Rain runs down the front wall of an outdoor equipment housing and would get in at the head of each service door. A rail above the door should throw it clear. The door is 410 mm wide and stands 2 mm off the wall, with screw heads 3.3 mm high on it. Measured up from the door's top edge, a cable hook reaches 75.5 mm and a row of air slots begins at 97.5 mm, and neither may be covered. Sideways there is at least 230 mm from the door's middle. The wall is 2 mm steel sheet, still bare when the rails go on. A year's build takes 100 rails.

Only 22 mm of wall is free between hook and air slots, so the rail is a small angle, 17 mm high. It is folded from 2 mm DC01, the same thickness as the wall, which suits the weld and lets both be painted together.

One leg lies flat on the wall for welding. The other stands out at the bottom as a ledge. Water coming down the wall meets it and drips off its edge 14 mm out, nearly 9 mm clear of the door's screw heads. The welds alone don't keep water from creeping in behind the upright leg and running on down to the door, so after welding the leg's top edge is closed over all its 450 mm with a paintable seam sealer for bare steel. The air slots begin 4 mm above that edge, so the bead reaches no more than 3 mm up the wall.

At 450 mm the rail is 40 mm longer than the door is wide, so water leaving its ends falls beside the door. A single bend with a 2 mm inside radius is the only forming.

The part in build123d (millimetres):

```python
"""Drip rail. y = 0 is the wall's face; z = 0 is the rail's top edge, 93.5 mm above the door's top edge."""

import math
from build123d import *

SKIN_T = 2
DRIP_RAIL = (450, 16, 14)
AXES = {"X": Vector(1, 0, 0), "Y": Vector(0, 1, 0), "Z": Vector(0, 0, 1)}
PLANES = {"X": Plane.YZ, "Y": Plane.XZ, "Z": Plane.XY}


def outline(points):
    """A polygon; a third number rounds that corner."""
    area = sum(p[0] * q[1] - p[1] * q[0] for p, q in zip(points, points[1:] + points[:1]))
    with BuildSketch(mode=Mode.PRIVATE) as sketch:
        Polygon(*[p[:2] for p in points[::1 if area > 0 else -1]], align=None)
        for radius in sorted({p[2] for p in points if len(p) > 2 and p[2]}):
            fillet([v for v in sketch.vertices() if any(p[2:] == (radius,) and math.dist(p[:2], (v.X, v.Y)) < 1e-4 for p in points)], radius)
    return sketch.sketch


def folded(line, thick, radius=None):
    """The section of bent sheet about its middle line; the inner radius is one thickness unless given."""
    radius, points = radius or thick, [Vector(*p) for p in line]
    ways = [(b - a).normalized() for a, b in zip(points, points[1:])]
    sides = {1: [], -1: []}
    for point, before, after in zip(points, ways[:1] + ways, ways + ways[-1:]):
        mitre, turn = AXES["Z"].cross(before + after) / (1 + before.dot(after)), before.cross(after).Z
        for side, run in sides.items():
            corner = point + mitre * (side * thick / 2)
            run.append((corner.X, corner.Y, 0 if abs(turn) < 1e-9 else radius if turn * side > 0 else radius + thick))
    return outline(sides[1] + sides[-1][::-1])


def prism(sketch, a, b, axis="Z", mode=Mode.ADD, taper=0):
    return extrude(Pos(AXES[axis] * a) * (PLANES[axis] * sketch), abs(b - a), dir=AXES[axis] * math.copysign(1, b - a), taper=taper, mode=mode)


long, high, deep = DRIP_RAIL
with BuildPart() as rail:
    prism(folded([(SKIN_T / 2, 0), (SKIN_T / 2, -high), (deep, -high)], SKIN_T), -long / 2, long / 2, "X")  # its top edge is sealed to the wall after welding

result = rail.part
```
